This piece joins a landing leg to the underside of a crop-spraying drone. The leg is an aluminium tube of 25 mm outside diameter that stands upright, with its top 4 mm below the frame's floor, and is straight for 47 mm before it bends. A 5.5 mm hole runs fore and aft through the tube's axis, 22 mm below the floor. With the tube's axis as datum and x pointing outboard, the frame offers M4 threads from below at (16, −15), (16, 15) and (−24, 0) mm. In a hard landing the foot pushes up with 441 N, 100 mm outboard of the tube's axis. Legs must come off for repair with hand tools, after seasons of mud and chemicals. The yearly need is 400.

The landing load makes a moment of 441 N × 0.1 m = 44 N m, which has to pass from a round tube into three small screws. I mill flange and socket from one block of 6061, so there is no weld to soften the metal at the corner.

The bore is 25.2 mm and 38 mm deep, which ends before the tube's bend. The wall round it is 3.9 mm. Two sides are flattened to 31 mm across, which leaves 2.9 mm there, so that the head and nut of an M5 cross bolt lie flat, and the leg comes off by that bolt.

The flange is 4 mm thick and reaches 22 mm outboard. The socket tips about that edge, so the inner screw, 46 mm away, is pulled with 441 × 78 / 46 = 750 N. That suits an M4. All three screw heads clear the socket's wall, so a straight key reaches them.

The model, in CadQuery:

```python
"""Leg socket."""

import cadquery as cq

HALF_W = 160
BEAM_W = 12
BEAM_X = HALF_W - BEAM_W / 2
LEG_X = 138
SOCKET_SCREWS = ((BEAM_X - LEG_X, -15), (BEAM_X - LEG_X, 15), (-24, 0))
LEG_D = 25
SOCKET_H = 42
LEG_BOLT_Z = -22
CLEAR = {3: 3.4, 4: 4.5, 5: 5.5, 6: 6.6, 8: 8.5}

(ax, ay), (bx, by), (cx, cy) = SOCKET_SCREWS

flange = (
    cq.Workplane("XY")
    .polyline([(ax + 6, ay - 7), (bx + 6, by + 7), (-6, by + 7), (cx - 6, 6), (cx - 6, -6), (-6, ay - 7)])
    .close()
    .extrude(-4)
    .edges("|Z and (not (<X or >X))").fillet(12)
    .edges("|Z and (<X or >X)").fillet(6)
    .faces(">Z").workplane(origin=(0, 0, 0))
    .pushPoints(SOCKET_SCREWS)
    .hole(CLEAR[4])
)

# Round socket with two flats, a lead-in for the leg and a cross bolt
socket = (
    cq.Workplane("XY", origin=(0, 0, -SOCKET_H))
    .circle(16.5)
    .circle((LEG_D + 0.2) / 2)
    .extrude(SOCKET_H - 4)
    .faces("<Z").edges(cq.selectors.RadiusNthSelector(0)).chamfer(0.5)
    .intersect(cq.Workplane("XY").box(40, 31, 2 * SOCKET_H))
)
bolt = cq.Workplane("XZ", origin=(0, 0, LEG_BOLT_Z)).circle(CLEAR[5] / 2).extrude(20, both=True)

result = flange.union(socket.cut(bolt))
```
